A plastic cooling fan needs a hard seat on a motor's shaft, and the shaft's exit needs guarding against dust. All positions are mm backwards from the shaft's shoulder, where this part stops.
- Shaft tail: 10 diameter, 20 long, with two flats 8.5 across from 8 on. An M5 screw in its end presses through a steel washer 15 across.
- Fan: moulded on to this part, starting at 8, with a hub 10 long.
- Fixed shield round it: bore 16.3 up to 2.5, then 28.3 from there to 6. No contact, though the shaft may float 0.5 axially.
- 12,000 rpm in either direction. The screw may not carry the drive.
- Dust and 40 °C air.
- 1,500 a year.

The screw's clamping force must last, and plastic would creep under it. So the force goes through 6061-T6 aluminium, from washer to shaft shoulder. The part is turned and its bore broached.

The bore is 10.02. From 8.5 on it has two flats 8.6 across, which drive the fan in either direction and leave the screw only to clamp. The bush ends at 20.5, half a millimetre past the shaft, so the washer bears on the bush.

The front half is a dust labyrinth. A neck of 16 and a disc of 28 each run 0.15 clear of the shield. The disc starts at 3.5, 1 mm from the shield's step, so the shaft can float.

From 8 on the outside is 14, which leaves 2 mm of wall inside the fan's hub. The back of the disc gives the fan a face to stand against. But on a smooth 14 the fan could turn or slide back once the plastic's grip relaxes. So the bush has a straight knurl of 0.8 pitch from 9 to 17: 55 grooves, 0.3 deep, whose flanks drive the fan in either direction. They stop 1 mm short of both ends of the hub, so the plastic in them can't slide out. Under them 1.7 mm of wall is left. This stretch is turned to 13.8, as rolling raises it to 14, and it is rolled before the bore is finished.

The part in FreeCAD (millimetres):

```python
"""Fan bush. z runs backwards, and the shaft's shoulder is at z = 139."""

import math

import FreeCAD as App
import Part
from FreeCAD import Vector

SLIP = 0.02
TAIL_D = 10
TAIL_Z = 139
TAIL_FLATS = 8.5
FAN_Z = 147
TAIL_END = 159
BUSH_NECK, BUSH_DISC, BUSH_D, BUSH_END = 16, 28, 14, TAIL_END + 0.5  # clamped on the shaft's shoulder
BUSH_SEAT = FAN_Z + 0.5
BUSH_FLATS = TAIL_FLATS + 0.1
BUSH_EDGE = 0.3
DISC_Z = 142.5
KNURL_Z, KNURL_END, KNURL_DEEP, GROOVES = FAN_Z + 1, FAN_Z + 9, 0.3, 55  # 0.8 pitch, closed at both ends inside the fan's hub


def steps(z, *rows):
    """A stepped round from z on: each row is a diameter and where it ends."""
    rounds = []
    for d, end in rows:
        rounds.append(Part.makeCylinder(d / 2, end - z, Vector(0, 0, z)))
        z = end
    return rounds[0].multiFuse(rounds[1:]) if len(rounds) > 1 else rounds[0]


def rims(piece, *places):
    """The round edges about the axis at each (diameter, z)."""
    return [e for e in piece.Edges if isinstance(e.Curve, Part.Circle) for d, z in places
            if abs(2 * e.Curve.Radius - d) < 0.1 and (e.Curve.Center - Vector(0, 0, z)).Length < 0.1]


def bush_bore():
    r = (TAIL_D + SLIP) / 2
    y = BUSH_FLATS / 2
    x = math.sqrt(r**2 - y**2)
    return Part.Face(Part.Wire([
        Part.LineSegment(Vector(-x, -y, 0), Vector(x, -y, 0)).toShape(),
        Part.Arc(Vector(x, -y, 0), Vector(r, 0, 0), Vector(x, y, 0)).toShape(),
        Part.LineSegment(Vector(x, y, 0), Vector(-x, y, 0)).toShape(),
        Part.Arc(Vector(-x, y, 0), Vector(-r, 0, 0), Vector(-x, -y, 0)).toShape(),
    ]))


def knurl():
    """The grooves of the straight knurl that holds the fan, each a V of 90 degrees."""
    floor, high = BUSH_D / 2 - KNURL_DEEP, KNURL_DEEP + 0.05  # the cut starts just outside the seat
    groove = Part.Face(Part.makePolygon([
        Vector(floor, 0, KNURL_Z), Vector(floor + high, -high, KNURL_Z),
        Vector(floor + high, high, KNURL_Z), Vector(floor, 0, KNURL_Z),
    ])).extrude(Vector(0, 0, KNURL_END - KNURL_Z))
    return Part.makeCompound([groove.rotated(Vector(0, 0, 0), Vector(0, 0, 1), (k + 0.5) * 360 / GROOVES)
                              for k in range(GROOVES)])  # half a pitch round, clear of the cylinder's seam


bush = steps(TAIL_Z, (BUSH_NECK, DISC_Z), (BUSH_DISC, FAN_Z), (BUSH_D, BUSH_END))
bush = bush.cut(steps(TAIL_Z, (TAIL_D + SLIP, BUSH_SEAT)))
bush = bush.makeChamfer(BUSH_EDGE, rims(bush, (TAIL_D, TAIL_Z)))
bore = bush_bore().translated(Vector(0, 0, BUSH_SEAT))
bush = bush.cut(bore.extrude(Vector(0, 0, BUSH_END - BUSH_SEAT)))
bush = bush.cut(knurl())

result = bush
Part.show(result)
```
